Each joint of a seven-axis arm reads its output angle from a magnet ring behind a circuit board. Design the piece that carries this ring on the end of the joint's cable tube.

- Tube: 12 mm outside, 9.5 mm bore. From its end it has a ground pilot, 11.49 mm across and 1.9 mm long, then an M12 x 0.5 thread.
- Magnet ring: 14 mm bore, 2 mm thick, bonded on. It must run true to the tube.
- A shim of 0.1 to 1.3 mm, chosen at assembly, lies against the tube's end and sets the ring's air gap.
- Board: 1.6 mm thick with a 15 mm hole; its near face is 1.3 mm from the ring. Nothing may touch it.
- Beyond the board, 1.3 mm from its far face, the motor's turning rotor begins, with its bearing on the tube.
- Cables pass through the middle and must keep the tube's full bore.
- It must come off again, so that the board can be changed.
- 420 a year.

A thread lets the hub come off, but a thread doesn't centre well. The hub therefore has a plain bore of 11.5 mm behind its M12 x 0.5 thread, which fits the tube's ground pilot with 0.005 mm of play on the radius.

A lip 0.8 mm thick closes the rear down to the 9.5 mm cable bore. It stops on the shim, so the shim alone decides how far the hub screws on.

Outside, a seat 2 mm long takes the magnet ring with 0.025 mm for glue. A collar 16 mm across and 0.8 mm thick squares the ring up, and stays 0.5 mm short of the board. The front part is 14 mm across and passes the board's hole with 0.5 mm all round.

The whole piece is only 5.5 mm long. It reaches 0.6 mm past the board, and stays 0.7 mm short of the rotor and its bearing. It is turned from 7075-T6 bar, which leaves a sound 1 mm wall outside the fine thread.

Once the ring is bonded on, a plain round hub could be gripped only by the ring, and its magnet chips easily. A slot 2 mm wide and 0.5 mm deep therefore runs right across the rear face, for a spanner with two pegs that tightens the hub on the shim and unscrews it again. The pegs lie between 11 and 13.5 mm across, clear of the cable bore's edge and of the ring, and the ring's glue is kept out of the slot. This leaves 0.3 mm of the lip under the slot; nearly nine tenths of the lip's round keep the full 0.8 mm.

The part in build123d (millimetres):

```python
"""Encoder hub."""

import math
from build123d import *

def tan(degrees):
    return math.tan(math.radians(degrees))


BOND = 0.025


def drill(*families, over=0.0):
    """Cuts families of holes from the part that is being built; over: how far they begin above their mouths."""
    for h in families:
        r, core = h.d / 2, h.drill_d / 2
        mouth = [(h.sink[0] / 2, over), (h.sink[0] / 2, -h.sink[1]), (r, -h.sink[1])] if h.sink else [(h.cone / 2, over), (r, r - h.cone / 2)] if h.cone else [(r, over)]
        line = [(0, over), *mouth, (r, -h.depth)]
        if h.blind and core < r:
            line += [(core, -h.depth), (core, -h.drill_depth)]
        line.append((0, -h.drill_depth - h.blind * core * tan(31)))
        cutter = Solid.revolve(Face(Wire.make_polygon([(u, 0, v) for u, v in line])), 360, Axis.Z)
        add([p * cutter for p in h.places], mode=Mode.SUBTRACT)


def chamfered(outline):
    """An outline of (r, z) and (r, z, chamfer) corners as plain points."""
    points = []
    for before, corner, after in zip(outline[-1:] + outline[:-1], outline, outline[1:] + outline[:1]):
        size = corner[2] if len(corner) > 2 else 0
        for other in (before, after) if size else (corner,):
            share = size / math.dist(corner[:2], other[:2]) if size else 0
            points.append(tuple(round(c + (o - c) * share, 4) for c, o in zip(corner[:2], other[:2])))
    return [p for p, q in zip(points, points[1:] + points[:1]) if p != q]


def turned(outline, *holes):
    """A piece revolved about Z, with its holes."""
    with BuildPart() as piece:
        with BuildSketch(Plane.XZ):
            Polygon(*chamfered(outline), align=None)
        revolve(axis=Axis.Z)
        drill(*holes)
    return piece.part


TUBE_R = 6
TUBE_BORE_R = 4.75
MAGNET_T = 2
RING_SEAT_R, RING_LIP, RING_PILOT, RING_THREAD, RING_PITCH = 7, 0.8, 2.2, 2.5, 0.5  # the hub of the output's encoder ring screws onto the tube, M12 x 0.5
RING_PILOT_R = TUBE_R - RING_PITCH / 2
SLOT_W, SLOT_T = 2, 0.5  # across the rear face, for a spanner with two pegs


def encoder_hub_outline(bore=TUBE_R):
    """From its rear face; the lip stops on a shim on the tube's end. bore: that of its thread."""
    front, seat = RING_LIP + RING_PILOT + RING_THREAD, RING_SEAT_R - BOND
    threaded = [(bore, front), (bore, front - RING_THREAD - 0.3), (RING_PILOT_R, front - RING_THREAD - 0.3)] if bore > RING_PILOT_R else [(bore, front, 0.2)]
    return [(TUBE_BORE_R, 0, 0.2), (seat, 0, 0.3), (seat, MAGNET_T), (RING_SEAT_R + 1, MAGNET_T), (RING_SEAT_R + 1, MAGNET_T + 0.8), (RING_SEAT_R, MAGNET_T + 0.8), (RING_SEAT_R, front, 0.2),
            *threaded, (RING_PILOT_R, RING_LIP), (TUBE_BORE_R, RING_LIP)]


def make_encoder_hub():
    with BuildPart() as hub:
        add(turned(encoder_hub_outline()))
        with BuildSketch():  # the spanner's slot
            Rectangle(2 * RING_SEAT_R + 2, SLOT_W)
        extrude(amount=SLOT_T, both=True, mode=Mode.SUBTRACT)
    return hub.part


result = make_encoder_hub()
```
